- Pushes a ratchet wheel round by its notches; a second one holds the wheel from turning back.
- Datum: the wheel's centre, x right, y up. The wheel turns counter-clockwise, with a rim radius of 28 mm.
- Notch when engaged: a V with its point at (0.34, 18.72), rounded to 2.2 mm. The pushed face leans 4° left of vertical, the other flank 45° right.
- Pivot: a 6 mm shoulder screw at (26, 27), shoulder 8 mm long.
- Spring: 4.5 mm across, on the line x = 14, 4 mm from the mounting face. Its upper seat is at y = 43 and it works at 10 mm length.
- A lug ends at y = 41 above. The pawl must swing out by 16°.
- At the end of the push a fixed face, sloping 50° up to the right, must find a straight back to bear on.
- Torque on the wheel: 5.7 N m.
- 60 a year.

5.7 N m at 24.5 mm is about 230 N on the tip. The tip has a 2.5 mm radius centred at (2.5, 24.5), which leaves 0.06 mm to both flanks, so it seats without wedging.

The line from pivot to tip slopes 6°, the pushed face only 4°. The push therefore passes 0.85 mm below the pivot and cannot throw the pawl out. Nor can it draw a half-seated pawl in: friction on the face acts 26 mm from the pivot, and even at a coefficient of 0.1 it counts for 2.6 mm against that 0.85 mm. The spring must seat the tip before the push begins, but it holds against no load and can be soft.

The nose rises at 50°, 5 mm thick, with a straight back for the fixed face. Where it bends into the body, the offset load gives about 35 MPa, and a 3.5 mm fillet eases that corner.

The back lies at y = 34, 7 mm under the lug, with a 1 mm deep pocket for the spring. The 7.8 mm thickness leaves 0.2 mm play on the shoulder. It is milled from 42CrMo4 and hardened against wear at the tip; the bore is ground afterwards.

CAD program (OpenSCAD, mm):

```openscad
// Pawl.

$fn = 96;
eps = 0.01;

PIVOT = [26, 27];
PAWL_TIP = [2.5, 24.5];
PAWL_TIP_R = 2.5;
PAWL_HUB_R = 7;
PAWL_T = 7.8;
PIVOT_D = 6;
PIVOT_L = 8;
PAWL_SPRING_X = 14;
PAWL_SPRING_Y = [33, 43];
LUG_AXIS = 4;
PAWL_NOSE = 50;

PAWL_BACK = PIVOT[1] + PAWL_HUB_R;
SEAT_D = 5;
FILLET_R = 3.5;
REAM_CHAMFER = 0.3;

function turned_by(p, angle) =
    [p[0] * cos(angle) - p[1] * sin(angle), p[0] * sin(angle) + p[1] * cos(angle)];

// A point from the centre of the pawl's tip: `ahead` up its nose, and `aside` toward its brow.
function along_nose(ahead, aside) = PAWL_TIP + turned_by([ahead, aside], PAWL_NOSE);

// The arc of radius r that rounds the corner p between its neighbours a and b.
function fillet(a, p, b, r, steps = 24) =
    let (
        u = (a - p) / norm(a - p),
        v = (b - p) / norm(b - p),
        half = acos(u * v) / 2,
        centre = p + (u + v) / norm(u + v) * r / sin(half),
        from = p + u * r / tan(half) - centre,
        to = p + v * r / tan(half) - centre,
        sweep = 180 - 2 * half
    )
    [for (i = [0 : steps])
        centre + (from * sin(sweep * (1 - i / steps)) + to * sin(sweep * i / steps)) / sin(sweep)];

// Drawn about the ratchet's centre, with its nose in a notch.
module pawl_outline() {
    low = along_nose(0, -PAWL_TIP_R);
    waist = along_nose(8, -PAWL_TIP_R);
    high = along_nose(0, PAWL_TIP_R);
    brow = [high[0] + (PAWL_BACK - high[1]) / tan(PAWL_NOSE), PAWL_BACK];
    heel = PIVOT + turned_by([0, -PAWL_HUB_R], -30);
    back = [PIVOT[0], PAWL_BACK];

    polygon(concat(
        [low],
        fillet(low, waist, heel, FILLET_R),
        [heel, PIVOT, back],
        fillet(back, brow, high, FILLET_R),
        [high]
    ));
    translate(PAWL_TIP) circle(PAWL_TIP_R);
    translate(PIVOT) circle(PAWL_HUB_R);
}

module pawl_hole() {
    translate([PIVOT[0], PIVOT[1], 0]) {
        translate([0, 0, -eps])
            cylinder(h = PAWL_T + 2 * eps, d = PIVOT_D);
        translate([0, 0, PAWL_T - REAM_CHAMFER])
            cylinder(h = REAM_CHAMFER + eps, r1 = PIVOT_D / 2, r2 = PIVOT_D / 2 + REAM_CHAMFER + eps);
    }
}

// Flat-bottomed seat for the spring.
module pawl_seat() {
    translate([PAWL_SPRING_X, PAWL_BACK + eps, PIVOT_L - LUG_AXIS])
        rotate([90, 0, 0])
            cylinder(h = PAWL_BACK - PAWL_SPRING_Y[0] + eps, d = SEAT_D);
}

module pawl() {
    difference() {
        linear_extrude(PAWL_T) pawl_outline();
        pawl_hole();
        pawl_seat();
    }
}

pawl();
```
